The gear case of an engine's throttle needs a seal between its plastic cover and its aluminium housing.

- The cover has a groove 2.2 mm wide and 2.0 deep. Its centre line is a closed curve about 102 x 57 mm, lying 2.3 mm outside the case's opening, with bends down to 3.7 mm radius.
- The housing's rim is flat and closes the groove; cover and rim meet face to face.
- The cover is fitted with the groove facing downward, and the seal must not drop out.
- Clips hold the joint, so the closing force must stay low.
- Water and dust: IP67. Air inside rises by 0.4 bar when hot.
- -40 to 140 °C, with traces of grease.
- 200,000 a year.

Silicone of 40 Shore A suits both ends of the temperature range, and is soft enough for clips.

The section is 2.6 mm high in a 2.0 mm groove, so it is squeezed by 0.6 mm, or 23%. It is only 1.4 mm wide. With 0.5 mm corner radii it fills about 78% of the groove, which leaves room to bulge and to grow with heat without prising the joint open.

So narrow a ring would lean over or fall out of a 2.2 mm groove. Sixteen round pips, 2.4 mm across and 1 mm high, sit along it near mid-height. They grip the groove's walls by 0.1 mm a side, hold the ring upright and keep it in place when the cover is turned over. They stay clear of both sealing faces.

The ring is moulded to the groove's own curve, so it is not stretched in the bends. The mould parts between the sealing faces, so no flash lies on them.

The model, in FreeCAD:

```python
"""Gasket. Silicone of 40 Shore A, drawn free; the clips squeeze it by 23%."""

import FreeCAD as App
import Part
from FreeCAD import Vector
from math import acos, atan2, cos, degrees, hypot, radians, sin

SHAFT_Z = 29
MODULE_1, PINION_TEETH, WHEEL_TEETH = 0.8, 12, 52
MODULE_2, IDLER_TEETH, SECTOR_TEETH = 1, 12, 46
IDLER_ANGLE, MOTOR_Z = 167, 27
EAR_CIRCLE = 45
EAR_ANGLE = 132
GASKET_AT = 2.3
GASKET_W = 1.4
GASKET_H = 2.6
GLAND_DEPTH = 2
GASKET_PIPS, GASKET_PIP_D = 16, 2.4  # they hold the gasket upright in its gland


def polar(r, angle, about=(0, 0)):
    return about[0] + r * cos(radians(angle)), about[1] + r * sin(radians(angle))


SHAFT = (0, SHAFT_Z)
IDLER = polar(MODULE_2 * (IDLER_TEETH + SECTOR_TEETH) / 2, IDLER_ANGLE, SHAFT)
MOTOR_GAP = MODULE_1 * (PINION_TEETH + WHEEL_TEETH) / 2
MOTOR = (IDLER[0] - (MOTOR_GAP**2 - (IDLER[1] - MOTOR_Z) ** 2) ** 0.5, MOTOR_Z)
MOTOR_SCREWS = [polar(way * EAR_CIRCLE / 2, EAR_ANGLE, MOTOR) for way in (1, -1)]
OPENING = [(-1, 31.5, 25.5), (-15, 61.5, -6), (*IDLER, 22.1), (-52.5, 58, -9), (*MOTOR_SCREWS[0], 4.4), (-54, MOTOR_Z, 18.9),
           (*MOTOR_SCREWS[1], 4.4), (-23, -31.8, -40), (-4, 22, 16.6), (3, 21, 14.2), (7, MOTOR_Z, 17.6)]


def belt(circles, grow=0):
    """The outline of a belt laid anticlockwise round circles (x, y, r); it is hollow where r is negative."""
    wheels, runs = [((x, y), r + grow) for x, y, r in circles], []
    for (a, p), (b, q) in zip(wheels, wheels[1:] + wheels[:1]):
        dx, dy = b[0] - a[0], b[1] - a[1]
        out = degrees(atan2(dy, dx) - acos((p - q) / hypot(dx, dy)))
        runs.append((Vector(*polar(p, out, a)), Vector(*polar(q, out, b)), out))
    outline = []
    for (centre, r), (a, b, out), (c, _, leave) in zip(wheels[1:] + wheels[:1], runs, runs[1:] + runs[:1]):
        turn = (leave - out) % (360 if r > 0 else -360)
        outline.append(Part.LineSegment(a, b).toShape())
        outline.append(Part.Arc(b, Vector(*polar(r, out + turn / 2, centre)), c).toShape())
    return outline


def prism(outline, height):
    return Part.Face(Part.Wire(outline)).extrude(Vector(0, 0, height))


def point_along(outline, distance):
    for edge in outline:
        if distance < edge.Length:
            return edge.valueAt(edge.getParameterByLength(distance))
        distance -= edge.Length


ring = prism(belt(OPENING, GASKET_AT + GASKET_W / 2), GASKET_H).cut(
    prism(belt(OPENING, GASKET_AT - GASKET_W / 2), GASKET_H)
)
ring = ring.makeFillet(0.5, [edge for edge in ring.Edges if edge.BoundBox.ZLength < GASKET_H / 2])

middle = belt(OPENING, GASKET_AT)
length = sum(edge.Length for edge in middle)
pips = [
    Part.makeCylinder(
        GASKET_PIP_D / 2, 1, point_along(middle, length * k / GASKET_PIPS) + Vector(0, 0, GLAND_DEPTH / 2 + 0.1 - 1 / 2)
    )
    for k in range(GASKET_PIPS)
]

result = ring.multiFuse(pips).removeSplitter()
Part.show(result)
```
